We need a cover for the front 180° of the gap between a robot's fixed foot and its turning column. It keeps out boots and falling cardboard dust and carries no load. The rear is covered separately.

Measure from the floor and the turning axis. The foot offers a flat rim at height 105, out to radius 408, broken by open pockets for the floor fixings. Inside it a 10° cone rises from radius 400, with M5 threads square to the cone at height 117, at 24 and 82° either side of the front. The column's underside turns at height 310. Stop parts hang from it down to height 270. Among them, a screw head at height 292 to 306 sweeps a radius of 348, and the hub of the stop that it holds, from height 306 up, sweeps a radius of 355.

The column is already in place when the cover goes on, and it stays there for service. Quantity: 400 a year.

Since the column can't be lifted for it, the cover must come on from the front, so it is a half shell that ends 0.5 mm short of the middle plane.

At 400 a year, ABS sheet drawn over a simple cone suits a piece 800 mm wide; an injection mould that large would be hard to justify. The cone and its top have about 1.8 times the area of the flat sheet they are drawn from, so the sheet starts 9 mm thick to leave a 5 mm wall. It is stretched with air first, so that it doesn't thin most at the foot, where the 5 mm sleeves need the full wall. The cone leans in by 10°, which matches the foot and lets the sheet off its tool.

The top turns inward with a 10 mm inner bend, which stiffens the free edge. Its opening has a radius of 352 mm, 4 mm clear of the sweeping screw head. The top face lies at 303 mm, 7 mm under the column and 3 mm under the stop's hub, which passes over the edge of the opening. The lower edge stands 0.5 mm above the rim, so the screws and not the edge locate it.

The four holes are 7 mm, for headed steel sleeves round the M5 screws. The sleeves take the clamping force, under which bare ABS would creep.

The part in CadQuery (millimetres):

```python
"""Front shroud."""

import math
import cadquery as cq


def polar(r, angle):
    return (r * math.cos(math.radians(angle)), r * math.sin(math.radians(angle)))


def at_z(point, z):
    return (point[0], point[1], z)


BASE_RIM_Z = 105
SHROUD_R, SHROUD_TOP, SHROUD_SLOPE, SHROUD_WALL, SHROUD_BEND, SHROUD_HOLE_R, SHROUD_GAP = 400, 298, 10, 5, 10, 352, 0.5
SHROUD_SCREW_Z = 117
SHROUD_SCREW_ANGLES = (-82, -24, 24, 82)  # the front half's
SHROUD_SLEEVE_D = 7

SHROUD_SCREW_WAYS = [at_z(polar(math.cos(math.radians(SHROUD_SLOPE)), a), math.sin(math.radians(SHROUD_SLOPE))) for a in SHROUD_SCREW_ANGLES]
SHROUD_SCREW_SPOTS = [at_z(polar(SHROUD_R - (SHROUD_SCREW_Z - BASE_RIM_Z) * math.tan(math.radians(SHROUD_SLOPE)), a), SHROUD_SCREW_Z) for a in SHROUD_SCREW_ANGLES]


def shroud_cone(out, foot=BASE_RIM_Z + SHROUD_GAP):
    """The cone that lies so far outside of the shroud's inner face."""
    slope = math.radians(SHROUD_SLOPE)
    radius = lambda z: SHROUD_R + out / math.cos(slope) - (z - BASE_RIM_Z) * math.tan(slope)
    top = SHROUD_TOP + out
    return (
        cq.Workplane("XZ")
        .polyline([(0, foot), (radius(foot), foot), (radius(top), top), (0, top)])
        .close()
        .revolve(360, (0, 0), (0, 1))
        .faces(">Z")
        .edges()
        .fillet(SHROUD_BEND + out)
    )


def make_front_shroud():
    """The halves come off sideways, with the column in place; their seams lie at the base's sides."""
    front = cq.Workplane("YZ", origin=(SHROUD_GAP, 0, 0)).rect(3 * SHROUD_R, 3 * SHROUD_R).extrude(2 * SHROUD_R)
    shroud = (
        shroud_cone(SHROUD_WALL)
        .cut(shroud_cone(0))
        .cut(cq.Workplane("XY").circle(SHROUD_HOLE_R).extrude(2 * SHROUD_TOP))
        .intersect(front)
    )
    for spot, way in zip(SHROUD_SCREW_SPOTS, SHROUD_SCREW_WAYS):
        plane = cq.Plane(origin=spot, xDir=(-way[1], way[0], 0), normal=way)
        sleeve_hole = cq.Workplane(plane).workplane(offset=-1).circle(SHROUD_SLEEVE_D / 2).extrude(SHROUD_WALL + 2)
        shroud = shroud.cut(sleeve_hole)
    return shroud


result = make_front_shroud()
```
